- Top body and frame of a palm-sized toy quadcopter, which stands on this part. 100,000 a year.
- Datum: floor z = 0, origin central, nose to −y; mm.
- Four upright motors, 7 diameter × 20, on a 68 square, tops at z 22.2. Two 0.6 leads run from each lower end to the board.
- Propellers sweep 57 circles above z 23.
- Circuit board 22 × 28 × 0.8, underside z 14.8; 1.4 × 5 screws at (±8.8, 0).
- Bottom cover meets it at z 12.5 and hangs to z 3. Its 1.4 × 5 screws, at (±17.2, −13.9) and (±13.9, 17.2), pass seats with tops at z 11.2. On the diagonals it ends in tongues 5.5 apart, 36 out.
- Lamp, 3 diameter, in the nose at z 12.5; two 1.3 power leads leave the tail at x ±1.5, z 14.2.
- Loads: 70 N on top; 1.5 m falls.

The hand's 70 N puts 17.5 N under each motor, 48 mm out, so the arms are what matter. At the cover's screws each sees 17.5 × 26 = 455 N·mm. I mould dome, arms, motor housings and feet as one piece in ABS, so that no joint lies between foot and body.

The wall is 1.1 mm, thickening to 1.8 mm at the arms' rims, with two 1 mm ribs inside each arm. From 31 mm out the arms are solid beside the leads, and just inboard of each motor nearly 4 mm thick. That lump sets the cooling time and may sink on top, so look there on the first mouldings. A strut, 5.2 mm wide to fit the cover's tongues, braces each foot and carries the leads on top.

Each can is pressed in from above between crush ribs on a 6.8 mm circle and stops on a ledge at z 2.2. Below the leads the foot is closed, 1.2 mm thick.

Windows thin out each housing; two slides form them. Faces along the pull are drafted, so the bore touches the can only at its foot, and straight ribs grip it. Screws cut into 3 mm bosses with 1.1 mm holes.

CAD program (build123d, mm):

```python
"""Upper shell."""

import functools
import math
from bisect import bisect
from itertools import accumulate
from build123d import *

MOTOR_PITCH = 68
ARM = MOTOR_PITCH / math.sqrt(2)
ROTORS = [("front right", 225, -1, 119), ("front left", 315, 1, 60), ("rear left", 45, -1, 129), ("rear right", 135, 1, 45)]
HEADINGS = [rotor[1] for rotor in ROTORS]
SEAM = 12.5
WALL = 1.1
RIM = 1.8  # along the upper shell's arms the wall thickens toward the seam, where a landing pulls on it
DRAFT = 1.0
PLAN = [(12.5, 12.5), (21, 7.1), (28.5, 4.7), (36.5, 3.5), (41, 4.4), (44.5, 6.1), (48, 6.6), (52, 5.2), (55, 2.9), (56.4, 1.6), (57, 0.5)]  # the seam: along, half width
PROFILE = [  # distance from the middle, crown, keel, fullness (2 is an ellipse)
    (0, 22.5, 6, 2), (12, 21.6, 6.2, 2), (20, 19.6, 6.9, 2), (28, 17.4, 8.2, 2), (36, 16.2, 9, 2.4),
    (44, 16, 9, 4.2), (48, 15.8, 9, 4.8), (52, 15.5, 9, 4.6), (55, 15, 9, 3.5), (56.4, 14.3, 9, 2.7), (57, 13.3, 9, 2.2)]
STATIONS = [0, 0.5, 1.2, 2.5, 4.5, 7, 10, 13, 16, 19, 22, 25, 28, 31, 33, 34.3, 35, 36, 37, 39, 41, 42.5, 44, 45.5, 47, 48.5, 50, 51.5, 53, 54.2, 55.2, 56, 56.5, 56.8, 57]
FAN_END = 34  # the sections fan out from the waist, and stand square to the arm from here on
NECK = 37  # the hollow is lofted this far, and cut back
TIP = PLAN[-1][0]
WAIST = math.hypot(*PLAN[0])
CHANNEL_END = 31  # from here on the arm is solid beside the leads
COLLAR_TOP, COLLAR_BASE, COLLAR_BASE_R = 17.6, 14.8, 5.6
COLLAR_TOP_R = 4.35  # a lip that fills beside the drafted bore
CAGE_BOTTOM = 1.4
CAGE_R, CAGE_TAPER, CAGE_FLANK = 6.1, 9.3, 48  # at the seam; the flanks leave the circle at this angle from the arm
POINT_TOP, POINT_BOTTOM, POINT_EDGE = 8.4, 4.5, 1.3
FOOT_R, FOOT_EDGE = 3.2, 0.5
SIDE_WINDOW_W, WINDOW_SILL, WINDOW_HEAD = 5, 4.9, 12.3
SILL_CORNER, HEAD_CORNER, POINT_CORNER = 1.4, 0.7, 0.4
POST_END = 4.65  # posts thick enough to fill
POINT_WINDOW = [(POST_END, WINDOW_HEAD), (POST_END, 4.8), (7.1, WINDOW_HEAD)]
STRUT_WINDOW = [(-POST_END, WINDOW_HEAD), (-11.2, WINDOW_HEAD), (-11.6, 10.4), (-POST_END, 3.5)]
STRUT = [(35, 9.6), (45.2, 0.2)]  # the underside: along, height
STRUT_ROOT, STRUT_EDGE = 35.3, 1.1
STRUT_W = 5.2  # a little narrow, so that the lower shell's tongues pass it from below
MOTOR_SEAT = 2.2
MOTOR_GRIP, GRIP_RIBS, GRIP_RIB_H, GRIP_RIB_W, GRIP_RIB_TOP, GRIP_RIB_LEAD = 0.2, (68, 112, 248, 292), 0.5, 1.3, 14.3, 1.2  # crush ribs
LEAD_WELL_R, LEAD_WELL_Z = 2.1, 1.2  # the sole is closed under the leads
LEAD_SLOT_W, LEAD_SLOT_TOP = 1.5, 14.8
POST_SLIT = [(-2.9, -1), (-3.55, 11.5), (-5.4, 11.5), (-5.7, -1)]  # the leads come out between the two inner posts
POST_SLIT_W, POST_SLIT_LEAN = 2.4, 3  # at the sole; its flanks lean where the mould's halves shut on each other
ROOT_SLOT = [(-10.6, -1), (-10.9, 12.6), (-13.3, LEAD_SLOT_TOP), (-17.6, LEAD_SLOT_TOP), (-18.1, -1)]  # and pass from the strut into the arm
BOSS_D = 3.0
PILOT_D = 1.1
PILOT_SPARE = 0.6
PILOT_LEAD = 0.2
ARM_SCREW_ALONG, ARM_SCREW_ACROSS = 22, 2.3  # one screw in each arm, on its rear side, so the bottom cover fits one way only
ARM_SCREWS = [(heading, ARM_SCREW_ALONG, math.copysign(ARM_SCREW_ACROSS, math.cos(math.radians(heading)))) for heading in HEADINGS]
FIN_DEPTH, FIN_RUN_OUT = 1.3, 1.6  # the arms' ribs and bosses reach so far below the seam
FIN_Z = SEAM - FIN_DEPTH
RIB, RIB_REACH = 1.0, 5  # ribs are drawn long, and end in the wall
ARM_RIB_START, ARM_RIB_GAP = 19, 1.7  # two ribs stiffen each arm and guide its leads
BOARD_REST_X, BOARD_REST_LAP = 4.5, 0.7
RELIEF_SEAT, RELIEF_THROAT = 1.1, 0.9
EYE_W, EYE_GAP, EYE_H = 5.4, 1.5, 1.3  # a closed eye behind the notches of the power leads
CAN_D = 7
BOARD_L = 28
BOARD_T = 0.8
BOARD_Z = 14.8
BOARD_TOP = BOARD_Z + BOARD_T
BOARD_SCREWS = [(-8.8, 0), (8.8, 0)]
POWER_PADS = [(1.5, 11.8), (-1.5, 11.8)]  # plus, minus
LED_D = 3
LED_PLAY = 0.3
SCREW_L = 5
POWER_WIRE = 1.3
UP = (Align.CENTER, Align.CENTER, Align.MIN)
DOWN = (Align.CENTER, Align.CENTER, Align.MAX)
SLOPE = math.tan(math.radians(DRAFT))
ARMS = [Rot(0, 0, heading) for heading in HEADINGS]


def on_arm(heading, along, across=0.0, z=0.0):
    return Vector(along, across, z).rotate(Axis.Z, heading)


def on_each_arm(shape):
    return [shape.rotate(Axis.Z, heading, transform=True) for heading in HEADINGS]


def fair(table, x):
    """The value at x of a smooth curve through the table's rows that starts level and never overshoots them."""
    x = min(max(x, table[0][0]), table[-1][0])
    rates = [(b[1] - a[1]) / (b[0] - a[0]) for a, b in zip(table, table[1:])]
    slopes = [0, *(2 * p * q / (p + q) if p * q > 0 else 0 for p, q in zip(rates, rates[1:])), 1.5 * rates[-1]]
    k = min(bisect([row[0] for row in table], x), len(table) - 1) - 1
    (x0, a), (x1, b) = table[k], table[k + 1]
    t = (x - x0) / (x1 - x0)
    return (1 + 2 * t) * (1 - t) ** 2 * a + t * t * (3 - 2 * t) * b + (x1 - x0) * t * (1 - t) * ((1 - t) * slopes[k] - t * slopes[k + 1])


def skin_section(station, side, inset):
    """Half a section of an arm, from its ridge to the seam. Between two arms the seam is a hyperbola, so they meet without a crease."""
    heights = [(row[0], abs(row[1 if side > 0 else 2] - SEAM) - inset) for row in PROFILE]
    fullness = [(row[0], row[3]) for row in PROFILE]
    walls = [RIM if inset and side > 0 and u > WAIST else inset for u, _ in PLAN]
    spread = [(u, 2 * u * v - wall * (2 * math.hypot(u, v) - wall)) for (u, v), wall in zip(PLAN, walls)]
    along = station + math.sqrt(spread[0][1] / 2) * max(1 - station / FAN_END, 0) ** 1.7
    across = fair(spread, along) / (2 * along)
    fine = []
    for k in range(201):
        out = math.sin(k * math.pi / 400)
        u, v = station + (along - station) * out, across * out
        n = fair(fullness, math.hypot(u, v))
        rise = max(1 - (2 * u * v / fair(spread, u)) ** n, 0) ** (1 / n) if k < 200 else 0
        out *= 1 - SLOPE * rise
        fine.append(Vector(station + (along - station) * out, across * out, SEAM + side * fair(heights, math.hypot(u, v)) * rise))
    run = [0, *accumulate((b - a).length for a, b in zip(fine, fine[1:]))]
    spots = [(bisect(run, s := run[-1] * k / 10) - 1, s) for k in range(1, 10)]
    points = [fine[0], *(fine[i] + (fine[i + 1] - fine[i]) * ((s - run[i]) / (run[i + 1] - run[i])) for i, s in spots), fine[-1]]
    ways = [(b - a).normalized() * (run[-1] / 10) for a, b in (fine[:2], fine[-2:])]
    return Edge.make_spline(points, ways, parameters=list(range(11)), scale=False)


@functools.cache
def skin(side, inset=0.0, end=TIP):
    """The body with its four arms above (side 1) or below (-1) the seam: one lofted flank, mirrored and patterned. With an inset, the room inside."""
    sections = [skin_section(station, side, inset) for station in STATIONS if station <= end]
    flank = Shell.make_loft([Wire([section]) for section in sections]).face()
    flanks = ShapeList([flank, flank.mirror(Plane.XZ)])
    corner = sections[-1] @ 1
    arch = flanks.edges().filter_by_position(Axis.X, end - 0.01, end + 0.01)
    end_face = Face(Wire([*arch, Edge.make_line(corner, (corner.X, -corner.Y, SEAM))]))
    faces = ShapeList(copy for face in (*flanks, end_face) for copy in on_each_arm(face))
    seam = faces.edges().filter_by_position(Axis.Z, SEAM - 0.001, SEAM + 0.001)
    return Solid(Shell([*faces, Face(Wire(seam))])).fix()


def cage_body():
    """A drop-shaped section that tapers toward the foot, with its point cut back. Built from the seam, upside down."""
    c, s, height = math.cos(math.radians(CAGE_FLANK)), math.sin(math.radians(CAGE_FLANK)), SEAM - CAGE_BOTTOM
    with BuildPart() as body:
        with BuildSketch():
            with BuildLine():
                back = ThreePointArc((CAGE_R * c, CAGE_R * s), (-CAGE_R, 0), (CAGE_R * c, -CAGE_R * s))
                Polyline(back @ 1, (CAGE_R / c, 0), back @ 0)
            make_face()
        extrude(amount=height, taper=CAGE_TAPER)
        split(bisect_by=Plane((POINT_TOP, 0, 0), z_dir=(height, 0, POINT_TOP - POINT_BOTTOM)), keep=Keep.BOTTOM)
        fillet([edge for edge in body.edges() if edge.center().X > POINT_BOTTOM and 1 < edge.center().Z < height - 1], POINT_EDGE)
        fillet(body.faces().sort_by(Axis.Z)[-1].edges(), FOOT_EDGE)
    return body.part.moved(Location((ARM, 0, SEAM), (180, 0, 0)))


def half_windows():
    """The three windows as one slide forms them, tapering toward the middle of the arm."""
    reach = 7
    with BuildPart() as windows:
        with BuildSketch() as side:
            with Locations((0, WINDOW_SILL)):
                Rectangle(SIDE_WINDOW_W, WINDOW_HEAD - WINDOW_SILL, align=(Align.CENTER, Align.MIN))
            fillet(side.vertices().group_by(Axis.Y)[0], SILL_CORNER)
            fillet(side.vertices().group_by(Axis.Y)[-1], HEAD_CORNER)
        for corners, radius in ((POINT_WINDOW, POINT_CORNER), (STRUT_WINDOW, HEAD_CORNER)):
            with BuildSketch() as pane:
                Polygon(*corners, align=None)
                fillet(pane.vertices(), radius)
        extrude(amount=reach, taper=DRAFT)
    return windows.part.moved(Location((ARM, reach, 0), (90, 0, 0)))


def strut():
    """The brace from the foot to the arm, before its window is cut."""
    with BuildPart() as brace:
        with BuildSketch(Plane.XZ):
            Polygon(*STRUT, (STRUT[1][0], SEAM), (STRUT[0][0], SEAM), align=None)
        extrude(amount=STRUT_W, both=True)
        with BuildSketch(Plane.YZ):
            lean = 2 * SLOPE * SEAM
            Polygon((lean - STRUT_W / 2, 0), (STRUT_W / 2 - lean, 0), (STRUT_W / 2, SEAM), (-STRUT_W / 2, SEAM), align=None)
        extrude(amount=TIP, mode=Mode.INTERSECT)
        fillet(brace.edges().sort_by(SortBy.LENGTH)[-2:], STRUT_EDGE)
        split(bisect_by=Plane.XY.offset(CAGE_BOTTOM), keep=Keep.TOP)
        split(bisect_by=Plane((STRUT_ROOT, 0, SEAM), z_dir=(1, 0, SLOPE)), keep=Keep.TOP)
    return brace.part


@functools.cache
def lead_slots():
    """A motor's leads come out through a slit beside the foot, lie on top of the strut, and enter the arm through the strut's root."""
    slots = []
    for outline, width, lean in ((POST_SLIT, POST_SLIT_W, POST_SLIT_LEAN), (ROOT_SLOT, LEAD_SLOT_W + 0.2, 0.6 * DRAFT)):
        with BuildPart() as slot:
            with BuildSketch(Plane.XZ):
                with Locations((ARM, 0)):
                    Polygon(*outline, align=None)
            extrude(amount=width, both=True)
            with BuildSketch(Plane.YZ):
                Trapezoid(width, COLLAR_TOP, 90 - lean, align=(Align.CENTER, Align.MIN))
            extrude(amount=TIP, mode=Mode.INTERSECT)
        slots.append(slot.part)
    return slots


@functools.cache
def motor_pocket():
    """The seat of the 7 mm can: a drafted bore that closes on its lower end, straight crush ribs that grip it at the foot and in the collar,
    the ledge that it stops on, and the well and groove for the leads."""
    r, rib, cup, top = CAN_D / 2 - 0.02, (CAN_D - MOTOR_GRIP) / 2, WINDOW_SILL + 1, COLLAR_TOP + 1
    waist = r + 1.5 * SLOPE * (cup - MOTOR_SEAT)
    mouth = waist + SLOPE * (top - cup)
    with BuildPart() as crush_rib:  # the side windows cut its middle away
        for z, crest in ((LEAD_WELL_Z, rib), (GRIP_RIB_TOP, rib), (GRIP_RIB_TOP + GRIP_RIB_LEAD, rib + GRIP_RIB_H)):
            with BuildSketch(Plane.XY.offset(z)):
                Polygon((crest, 0), (crest + GRIP_RIB_H, -GRIP_RIB_W / 2), (crest + GRIP_RIB_H, GRIP_RIB_W / 2), align=None)
        loft(ruled=True)
    with BuildPart() as pocket:
        with BuildSketch(Plane.XZ):
            Polygon((0, LEAD_WELL_Z), (LEAD_WELL_R - 0.1, LEAD_WELL_Z), (LEAD_WELL_R, MOTOR_SEAT), (r, MOTOR_SEAT), (waist, cup), (mouth, top), (0, top), align=None)
        revolve(axis=Axis.Z)
        with BuildSketch(Plane.XY.offset(MOTOR_SEAT)):
            Rectangle(r - 0.2, LEAD_SLOT_W, align=(Align.MAX, Align.CENTER))
        extrude(amount=LEAD_WELL_Z - MOTOR_SEAT, taper=3 * DRAFT)
        add([crush_rib.part.rotate(Axis.Z, angle) for angle in GRIP_RIBS], mode=Mode.SUBTRACT)
    return pocket.part.moved(Location((ARM, 0, 0)))


@functools.cache
def cage():
    """All of a pod that hangs below the seam, on an arm along +x: the tapering cage, the foot and the strut, with their windows."""
    body, brace, windows = cage_body(), strut(), half_windows()
    with BuildPart() as pod:
        add([body, brace])
        with Locations((ARM, 0, 0)):
            Cone(FOOT_R - 0.1, FOOT_R, CAGE_BOTTOM, align=UP)
        fillet(pod.edges().group_by(Axis.Z)[0], FOOT_EDGE)
        add([windows, windows.mirror(Plane.XZ)], mode=Mode.SUBTRACT)
    return pod.part


@functools.cache
def crown():
    """The upper shell's outside above the seam: the skin, the four collars and the eye at the tail."""
    outside = skin(1)
    with BuildPart() as top:
        add(outside)
        with PolarLocations(ARM, 4, HEADINGS[0]), Locations((0, 0, COLLAR_BASE)):
            Cone(COLLAR_BASE_R, COLLAR_TOP_R, COLLAR_TOP - COLLAR_BASE, align=UP)
            Cone(COLLAR_BASE_R + 0.1, COLLAR_BASE_R, 1.5, align=DOWN)
        with BuildSketch(Plane.XY.offset(SEAM)) as eye:
            with Locations((0, WAIST - WALL / 2)):
                Rectangle(EYE_W + 2 * WALL, EYE_GAP + 1.5 * WALL, align=(Align.CENTER, Align.MIN))
                fillet(eye.vertices().group_by(Axis.Y)[-1], WALL)
                Rectangle(EYE_W, EYE_GAP + WALL / 2, align=(Align.CENTER, Align.MIN), mode=Mode.SUBTRACT)
        extrude(amount=EYE_H, taper=DRAFT)
    return top.part


@functools.cache
def lamp_window():
    with BuildPart() as window:
        with Locations(Location((0, -WAIST, SEAM), (90, 0, 0))):
            Cylinder((LED_D + LED_PLAY) / 2, 6)
    return window.part


@functools.cache
def power_notches():
    """Two notches in the tail's rim. A power lead is threaded through the eye and pinched in the seat; the eye's bar shuts it in and kinks it, so that it flexes there and not at its solder."""
    with BuildPart() as notches:
        with BuildSketch(Plane.XZ.offset(WALL / 2 - WAIST)):
            with Locations(*[(x, BOARD_Z - POWER_WIRE / 2) for x, _ in POWER_PADS]):
                Circle(RELIEF_SEAT / 2)
                Rectangle(RELIEF_THROAT, 2 * POWER_WIRE, align=(Align.CENTER, Align.MAX))
        extrude(amount=WALL + 0.2, both=True)
    return notches.part


@functools.cache
def fins():
    """What reaches down into the lower shell's troughs: the bosses, and the arms' ribs, which carry the strut's pull past the ends of the hollows."""
    with BuildPart() as pair:
        with BuildSketch(Plane.XY.offset(SEAM)):
            with Locations((ARM_RIB_START, 0)), GridLocations(0, ARM_RIB_GAP + RIB, 1, 2):
                Rectangle(STRUT_ROOT + 0.3 - ARM_RIB_START, RIB, align=(Align.MIN, Align.CENTER))
        extrude(amount=-FIN_DEPTH, taper=0.6 * DRAFT)
        split(bisect_by=Plane((ARM_RIB_START, 0, SEAM), z_dir=(FIN_DEPTH, 0, FIN_RUN_OUT)), keep=Keep.TOP)
    with BuildPart() as below:
        add(on_each_arm(pair.part))
        with Locations(*[on_arm(*screw, SEAM) for screw in ARM_SCREWS]):
            Cone(BOSS_D / 2 - FIN_DEPTH * SLOPE, BOSS_D / 2, FIN_DEPTH, align=DOWN)
    return below.part


@functools.cache
def pilot_holes():
    board, arms = [(x, y, BOARD_TOP) for x, y in BOARD_SCREWS], [on_arm(*screw, FIN_Z) for screw in ARM_SCREWS]
    with BuildPart() as holes:
        for places, grip in ((board, BOARD_T), (arms, WALL)):
            depth = SCREW_L - grip + PILOT_SPARE
            with Locations(*places):
                Cone(PILOT_D / 2 + depth * SLOPE / 2, PILOT_D / 2 - depth * SLOPE / 2, depth, align=UP)
                Cone(PILOT_D / 2 + PILOT_LEAD, PILOT_D / 2, PILOT_LEAD, align=UP)
    return holes.part


@functools.cache
def upper_room():
    """The hollow of the upper shell, less all that stands in it: bosses, rests for the board and the arms' ribs."""
    room, high = skin(1, WALL, NECK), 10
    with BuildPart() as hollow:
        add(room)
        with Locations(*ARMS), Locations(Location((CHANNEL_END - 0.2, 0, SEAM), (0, -3 * DRAFT, 0))):
            Box(high, 12, high, align=(Align.MIN, Align.CENTER, Align.CENTER), mode=Mode.SUBTRACT)
        with Locations(*[(x, y, BOARD_TOP) for x, y in BOARD_SCREWS], *[on_arm(*screw, SEAM) for screw in ARM_SCREWS]):
            Cone(BOSS_D / 2, BOSS_D / 2 + high * SLOPE, high, align=UP, mode=Mode.SUBTRACT)
        with BuildSketch(Plane.XY.offset(BOARD_TOP)):
            with GridLocations(2 * BOARD_REST_X, BOARD_L - 2 * BOARD_REST_LAP + RIB_REACH, 2, 2):
                Rectangle(RIB, RIB_REACH)
        extrude(amount=high, taper=-0.6 * DRAFT, mode=Mode.SUBTRACT)
        with BuildSketch(Plane.XY.offset(SEAM)):
            with Locations(*ARMS), Locations((ARM_RIB_START, 0)), GridLocations(0, ARM_RIB_GAP + RIB, 1, 2):
                Rectangle(CHANNEL_END - ARM_RIB_START, RIB, align=(Align.MIN, Align.CENTER))
        extrude(amount=high, taper=-0.6 * DRAFT, mode=Mode.SUBTRACT)
    return hollow.part


top, pod, room, ends, ways = crown(), cage(), upper_room(), fins(), [motor_pocket(), *lead_slots()]
openings = [lamp_window(), power_notches(), pilot_holes()]
with BuildPart() as shell:
    add(top)
    add(room, mode=Mode.SUBTRACT)
    add([*on_each_arm(pod), ends])
    for way in ways:
        add(on_each_arm(way), mode=Mode.SUBTRACT)
    add(openings, mode=Mode.SUBTRACT)

result = shell.part
```
